Four uprights carry the head of a delivery robot above its upper cabin, and one design should serve all four: 12,000 a year. Measure heights from the plate they stand on, and sideways from the upright's own centreline.

The head's plate lies 225 mm up. Both plates have two 4.5 mm holes, 9.5 mm ahead of the centre and 9.5 mm behind, for M4 x 12 screws. Outboard, at 6 mm, the side cover's bosses rest against the upright at heights of 65 and 160 mm; their 3.5 mm screws are driven outward from inside the cabin. On the front pair a bracket bears on the forward face, 15 mm ahead of centre, with M4 screws at 193.2 and 207.2 mm. The cabin's liner stands 9 mm inboard.

A push of 80 N at the top is the most the robot stands before it tips.

Everything that repeats along the length can come from the die, so I extrude the section in 6063-T6 and saw it to 225 mm. It is 12 x 30 mm: two solid ends, each with a 3.3 mm port, joined by a 3 mm web on the outer side. The ports lie 19 mm apart and need only tapping M4, 12 mm deep.

The open side faces the cabin. A screwdriver reaches the web through it, and the cover's screws pass 3.9 mm holes there.

The bracket's two M4 threads go right through both solid ends. The rear uprights don't use them, but one part then fits all four places. The upper thread ends 4 mm below the end port's thread.

If the four stood as plain cantilevers, 80 N would bend each with 20 x 225 = 4,500 N mm. The solid ends alone offer about 500 mm³, which makes 9 MPa.

The part in CadQuery (millimetres):

```python
"""Upper upright."""

import cadquery as cq

SLOT_Z = (217, 254)
POST_THREAD = 12
PLATE_T = 3
FLOOR_Z = SLOT_Z[1]
WAIST_Z = (574, 600)  # the room between the two waist plates
ARCH_Z = (828, 923)  # feet and top of the head plate
LEVEL_Z = (FLOOR_Z + PLATE_T, WAIST_Z[1] + PLATE_T)  # the faces that the liners stand on
UPRIGHT = (12, 30)
PORT_PITCH = 19
UPRIGHT_WEB = 3
UPRIGHT_L = (WAIST_Z[0] - PLATE_T - LEVEL_Z[0], ARCH_Z[0] - LEVEL_Z[1])
SIDE_SCREW_END = 65  # from each end of an upright
BUSH_WALL = 1
LINK_T, LINK_GAP, END_PLAY = 4, 1.1, 0.1
ARM_SPAN = 166
SHAFT_L = ARM_SPAN + LINK_T + 3
BEARER_FROM, BEARER_SCREWS = LINK_GAP + SHAFT_L + END_PLAY + BUSH_WALL, (18, 32)
CLEAR = {3: 3.4, 3.5: 3.9, 4: 4.5, 5: 5.5, 6: 6.6}
SIDES = (1, -1)
PORTS = [(0, way * PORT_PITCH / 2) for way in SIDES]


def upright_blank(length):
    """The extrusion: a web on the outer side, and a screw port at each end."""
    x, y, inner = UPRIGHT[0] / 2, UPRIGHT[1] / 2, UPRIGHT[0] / 2 - UPRIGHT_WEB
    half = [(x, y), (-x, y), (-x, 4.5), (inner, 4.5)]
    return (
        cq.Workplane("XY")
        .polyline([*half, *[(u, -v) for u, v in reversed(half)]])
        .close()
        .extrude(length)
        .edges("|Z").edges(">>X[1]").fillet(0.5)
        .edges("|Z").edges("<X or >X").fillet(1)
        .cut(cq.Workplane("XY").pushPoints(PORTS).circle(3.3 / 2).extrude(length))
    )


def bearer_heights(upper):
    return [BEARER_FROM + z if upper else UPRIGHT_L[0] - BEARER_FROM - z for z in BEARER_SCREWS]


upper = True

length = UPRIGHT_L[upper]
post = upright_blank(length)
for z in (0, length - POST_THREAD):
    post = post.cut(
        cq.Workplane("XY", origin=(0, 0, z)).pushPoints(PORTS).circle(2).extrude(POST_THREAD)
    )

side_screws = (
    cq.Workplane("YZ")
    .pushPoints([(0, SIDE_SCREW_END), (0, length - SIDE_SCREW_END)])
    .circle(CLEAR[3.5] / 2)
    .extrude(UPRIGHT[0])
)
bearer_screws = (
    cq.Workplane("XZ")
    .pushPoints([(0, z) for z in bearer_heights(upper)])
    .circle(4 / 2)
    .extrude(UPRIGHT[1], both=True)
)

result = post.cut(side_screws).cut(bearer_screws)
```
